On a small walking robot, a rocker swings about 16 degrees, up to 185 times a minute, on a fixed shaft that stands out from the side rail. Distances count from the rail's outer face: the rail's web runs 3 mm inwards, with a 4.1 mm hole and room behind for an M4 nut 3.2 mm high; the rocker's web lies from 18.8 to 21.8 mm outwards, with a 4.1 mm hole opened to 4.7 mm at its mouths, and needs about 0.1 mm of play on each face; a moving bar sweeps past at 24.7 mm. The rocker pulls sideways with about 30 N when a child holds the foot against the motor, and 20,000 shafts are used a year.

At 20,000 a year I head the shaft cold from C10C wire, roll its thread and leave only one groove for the lathe.

A 7 mm hexagon seats on the rail and gives the spanner a hold while a nut pulls up the 8 mm M4 end. Beyond it the shank is 5 mm thick up to a shoulder at 18.7 mm. The rocker turns on a 3.95 mm journal between that shoulder and a 2.3 mm E-clip in a groove at 21.9 mm, which leaves 0.2 to 0.25 mm of play in all. The shaft ends at 23.55 mm, 1.15 mm short of the passing bar.

The load acts 20.3 mm out. If the thread's core took all of it, the stress would be 30 x 20.3 / 3.04 mm³ = 200 MPa, but the clamped hexagon takes most of it.

The shoulder is only 0.15 mm wider all round than the hole's lead-in, so it suits light side thrust only.

The model, in CadQuery:

```python
"""Anchor shaft. The hexagon seats on the rail at z = 0; the rocker swings between the shoulder and an E-clip."""

import math

import cadquery as cq

M4 = 4
PIN_D = 3.95  # plain journals of the crank pin and the anchor shaft
NUT_AF = 7
NUT_H = 3.2
PLAY = 0.1  # at each rubbing face of a pivot
BEAM_T = 4
BEAM_WEB = 3
CROSS_L = 128
INNER_RINGS = (10, 3, 3)
BUSH_L = 5.5
ANCHOR_D = 5  # a headed shank can't be thinner than the shoulder that it gives the rocker
ANCHOR_THREAD, TIP_CHAMFER = 8, 0.4
CLIP_GROOVE_D = 2.3
CLIP_GROOVE_W = 0.65
CLIP_LAND = 1
RAIL_FLOOR = CROSS_L / 2  # the cross beams' ends sit in the rails' grooves
RAIL_FACE = RAIL_FLOOR + BEAM_WEB
INNER_LINK_Y = RAIL_FACE + sum(INNER_RINGS) + BEAM_WEB + BUSH_L + 2 * PLAY
OUTER_LINK_Y = INNER_LINK_Y + BEAM_T + 2 * PLAY
MIDDLE_LEG_Y = OUTER_LINK_Y + BEAM_T + 2 * PLAY
ROCKER_FACE = MIDDLE_LEG_Y - 2 * BUSH_L - 3 * PLAY
ANCHOR_SHOULDER, ANCHOR_GROOVE = ROCKER_FACE - BEAM_WEB - PLAY - RAIL_FACE, ROCKER_FACE + PLAY - RAIL_FACE  # from the rail
ANCHOR_END = ANCHOR_GROOVE + CLIP_GROOVE_W + CLIP_LAND  # the far rear link passes 1.15 outside it


groove = (
    cq.Workplane("XY")
    .workplane(offset=ANCHOR_GROOVE)
    .circle(ANCHOR_D / 2)
    .circle(CLIP_GROOVE_D / 2)
    .extrude(CLIP_GROOVE_W)
)

shaft = (
    cq.Workplane("XY")
    .polygon(6, NUT_AF / math.cos(math.pi / 6))
    .extrude(NUT_H)
    .union(cq.Workplane("XY").circle(M4 / 2).extrude(-ANCHOR_THREAD))
    .union(cq.Workplane("XY").circle(ANCHOR_D / 2).extrude(ANCHOR_SHOULDER))
    .union(cq.Workplane("XY").circle(PIN_D / 2).extrude(ANCHOR_END))
    .faces("<Z or >Z")
    .edges()
    .chamfer(TIP_CHAMFER)
    .cut(groove)
)

result = shaft
```
